Maintenance staff pull this part out of a switch's front by hand and hang a padlock in it; the handle's socket is then locked at "off". Distances: forward from the rib that it rests on, and down from the shaft's axis.

- Socket flange: 6.5 to 14.5 forward, radius 12.5, with a notch 3 mm wide that faces down only at "off". It is 8.8 mm from the axis at its deepest.
- Case ribs 13 to 16 down, from 6 forward, can back the part sideways.
- Case wall 22 to 24.5 forward; front cover's face at 36. Slots let the part through: 2.3 wide in the wall, 40.8 to 46.4 down; 2.4 wide in the cover, 40.8 to 52.2 down, where it widens to 6.4 from 41.5 to 47.5 and from 48.7 to 52.2.
- Return spring: 4.5 outside, axis 35 down, 19 long at rest, pressing on the case wall, which has a slot 2.3 x 2.6 on that axis. It must be guided.
- Microswitch button at the rest plane, 26 down: pressed at rest, free when pulled.
- Travel 12 mm. Shackles of 3 to 6 mm. Torque on the socket: 7 N m.

All these functions lie in one plane, so the hasp is a flat 2 mm plate, laser-cut, with no bends.

At its inner end a finger reaches to 10 mm from the axis. At rest it stands 0.5 mm behind the flange. Pulled by 12 mm, it lies 6 mm deep in the flange's notch, which it can enter only at "off". Even a thin 3 mm shackle, resting on the cover, keeps it 4.5 mm deep.

7 N m at a radius of 11.25 mm is 620 N. The ribs back the finger 1.75 mm from there. With a thin shackle only 5 x 2 mm of it lies between them, at about 330 MPa. 42CrMo4, hardened to 45 HRC, leaves a margin for a forced handle.

A shoulder meets the case wall after 12 mm. The 7 mm eye then stands clear of the cover. A tongue 2 mm wide carries the spring and slips through the wall as it is pulled. The heel works the microswitch, and two nicks in the nose give fingernails a hold.

The model, in build123d:

```python
"""Padlock hasp. x toward the front from its heel, y up from the shaft's axis (the brief's "down" is -y). Drawn out by its nicks against the spring on its tongue, it lets go of its microswitch,

its finger stands in the socket's notch and its eye is free."""

from build123d import *

WALL = 2.5
INSIDE_R = 0.7
SHEET = 1.5
STUD_H = 13
PLATE_T = 2.5
PLATE_W = SHEET + STUD_H + PLATE_T
BASE_T = 3
BACK_W = PLATE_W + BASE_T
CELL_D = 78
CAP_H = 12
DECK = CELL_D + CAP_H
CASE_D = DECK + CELL_D
CAP_W = BACK_W + CASE_D
HASP_T, HASP_PULL, HASP_W, HASP_R, HASP_CHEEK = 2, 12, 163.5, 0.5, 3
HASP_SPRING_B = 35
HASP_SPRING_FROM = 3
HASP_SPRING_D = 4.5
HASP_SPRING_L = CAP_W - WALL - HASP_W - HASP_SPRING_FROM
HASP_NECK = (41, 46.3)
HASP_ARM_B = 13
HASP_FINGER = (-3.5, 6, 10)
HASP_EYE = (52, 7, 194)
HASP_NOSE_W = 203.5
HASP_NICK = 2


def outline(points):
    """A polygon that faces +z, whichever way its corners run."""
    area = sum(p[0] * q[1] - q[0] * p[1] for p, q in zip(points, points[1:] + points[:1]))
    with BuildSketch() as s:
        Polygon(*(points if area > 0 else points[::-1]), align=None)
    return s.sketch


shoulder, neck, nose = CAP_W - WALL - HASP_PULL - HASP_W, CAP_W + 0.6 - HASP_W, HASP_NOSE_W - HASP_W
(upper, lower), (edge, hole, eye_w), (back, front, tip), arm = HASP_NECK, HASP_EYE, HASP_FINGER, shoulder - INSIDE_R
side = [(0, lower - 1), (1, lower), (neck, lower), (neck, edge), (nose, edge), (nose, upper), (shoulder, upper), (shoulder, HASP_SPRING_B),
        (arm, HASP_SPRING_B), (arm, HASP_ARM_B), (front, HASP_ARM_B), (front, tip), (back, tip), (back, HASP_ARM_B + HASP_CHEEK), (0, HASP_ARM_B + HASP_CHEEK + 1)]
with BuildPart() as p:
    with BuildSketch() as s:
        add(outline([(x, -below) for x, below in side]))
        with Locations((HASP_SPRING_FROM, -HASP_SPRING_B)):
            Rectangle(HASP_SPRING_L, HASP_SPRING_D + 2 * HASP_R, align=(Align.MIN, Align.CENTER), mode=Mode.SUBTRACT)
            Rectangle(HASP_SPRING_L - 0.5, HASP_T, align=(Align.MIN, Align.CENTER))
        with Locations(*[(nose - HASP_T - HASP_NICK / 2, -below) for below in (upper, edge)]):
            Rectangle(HASP_NICK, 2 * HASP_NICK, mode=Mode.SUBTRACT)
        fillet(s.vertices(), HASP_R)
        with Locations((eye_w - HASP_W, -(upper + edge) / 2)):
            Circle(hole / 2, mode=Mode.SUBTRACT)
    extrude(amount=HASP_T / 2, both=True)

result = p.part
```
